- Joins a spray head's stalk to the motor mount above it on a drone, and lets it swing by 23 degrees for storage.
- Datum: the swivel bolt's axis, upward.
- Motor mount: a flat floor, 3.5 mm thick, 31 mm above the bolt, with a 12.2 mm hole. An M12 nut, 6 mm high, goes on inside.
- Stalk: 16 mm round with an 8 mm flat end, which starts 14.5 mm below the bolt's axis and whose top has one stop face for upright and one for stowed, both 7 mm from the bolt's axis.
- A rubber friction washer, 13 mm across and 1.5 thick, lies on each side of the flat and should be squeezed by a fifth.
- Swivel bolt: M5 × 30 with a locknut.
- Load: about 0.5 kg, centred 165 mm below the bolt, at 2 g in any direction.
- Spray, rain, vibration. 800 a year.

Most of this shape is round about the M12 thread, so it is turned from 6061-T6 bar and only the fork is milled.

The slot is 10.4 mm wide. Less the stalk's 8 mm, that leaves 1.2 mm for each 1.5 mm washer, the squeeze asked for. The slot's floor lies 7 mm above the bolt, so it meets the stalk's two stop faces and no separate stop is needed. Flats 23 mm apart leave cheeks of 6.3 mm and let the M5 × 30 bolt reach its nut.

Above the fork the body widens as a cone to 38 mm, for a broad seat under the thin floor. The weakest section is the 9.4 mm undercut at the thread's foot: 10 N at 196 mm, over 81 mm³, is 24 MPa. The undercut lets the seat pull up flat. Anodising resists the spray.

The model, in build123d:

```python
"""Atomizer knuckle. A cone with a fork; the slot's floor stops the stalk, whose head has one face for upright and one for stowed."""

from build123d import *

UP = (0, 0, 1)
DOWN = (0, 0, -1)
RIGHT = (0, -1, 0)
PITCH = {3: 0.5, 4: 0.7, 5: 0.8, 6: 1, 8: 1.25, 10: 1.5, 12: 1.75, 16: 2}
SIDES = (1, -1)


def holes(d, depth, along, places, kind="drill"):
    """Rows of a hole table. kind: "drill", "ream" or "tap"; depth: of the full diameter, from the mouth."""
    return [dict(d=d, depth=depth, along=tuple(along), at=tuple(at), kind=kind) for at in places]


SWIVEL_DROP = 31
STALK_HEAD = 7
KNUCKLE = [(0, -9), (12, -9), (13, -8), (13, 8), (19, 27), (19, SWIVEL_DROP), (4.7, SWIVEL_DROP), (4.7, 34), (6, 34), (6, 42), (4.7, 43.3), (0, 43.3)]
KNUCKLE_FLATS = 23
KNUCKLE_SLOT = 10.4
KNUCKLE_HOLES = holes(5.1, KNUCKLE_FLATS + 1, RIGHT, [(0, KNUCKLE_FLATS / 2, 0)])


def drill(table):
    """Cuts the holes of a table; a tapped or reamed hole has its pilot and the drill's point under it."""
    for row in table:
        r, depth = row["d"] / 2, row["depth"]
        core, extra = pilot(row)
        steps = [(r, -1), (r, depth)] + ([(core / 2, depth), (core / 2, depth + extra)] if extra else [])
        tool = Solid.revolve(Face(Wire.make_polygon([(x, 0, z) for x, z in [(0, -1), *steps, (0, depth + extra + 0.3 * core)]])), 360, Axis.Z)
        add(Plane(row["at"], z_dir=row["along"]).location * tool, mode=Mode.SUBTRACT)


def pilot(row):
    """The drill of a hole, and how much deeper it goes than the tap or reamer."""
    if row["kind"] == "tap":
        return round(row["d"] - PITCH[row["d"]], 1), 2 * PITCH[row["d"]]
    return (round(row["d"] - 0.2, 1), 1) if row["kind"] == "ream" else (row["d"], 0)


def turn(profile, mode=Mode.ADD):
    """Revolves (radius, z) corners about z."""
    with BuildSketch(Plane.XZ) as section:
        outline(profile)
    revolve(section.sketch, Axis.Z, mode=mode)


def outline(points, radius=0, mode=Mode.ADD):
    """Adds a polygon, with round corners if a radius is given, to the open sketch."""
    area = sum(a[0] * b[1] - a[1] * b[0] for a, b in zip(points, points[1:] + points[:1]))
    with BuildSketch() as shape:
        Polygon(*(points if area > 0 else points[::-1]), align=None)
        if radius:
            fillet(shape.vertices(), radius)
    add(shape.sketch, mode=mode)


def pad(w, l, h, at=(0, 0, 0), radius=0, draft=0, mode=Mode.ADD):
    """A block with upright round corners that stands on at; it hangs from it if h is negative."""
    with BuildSketch(Plane(at)) as plan:
        RectangleRounded(w, l, radius) if radius else Rectangle(w, l)
    extrude(plan.sketch, abs(h), dir=UP if h > 0 else DOWN, taper=draft, mode=mode)


with BuildPart() as knuckle:
    turn(KNUCKLE)
    pad(50, KNUCKLE_SLOT, -20, (0, 0, STALK_HEAD), mode=Mode.SUBTRACT)
    for s in SIDES:
        pad(50, 10, -20, (0, s * (KNUCKLE_FLATS / 2 + 5), STALK_HEAD), mode=Mode.SUBTRACT)
    drill(KNUCKLE_HOLES)

result = knuckle.part
```
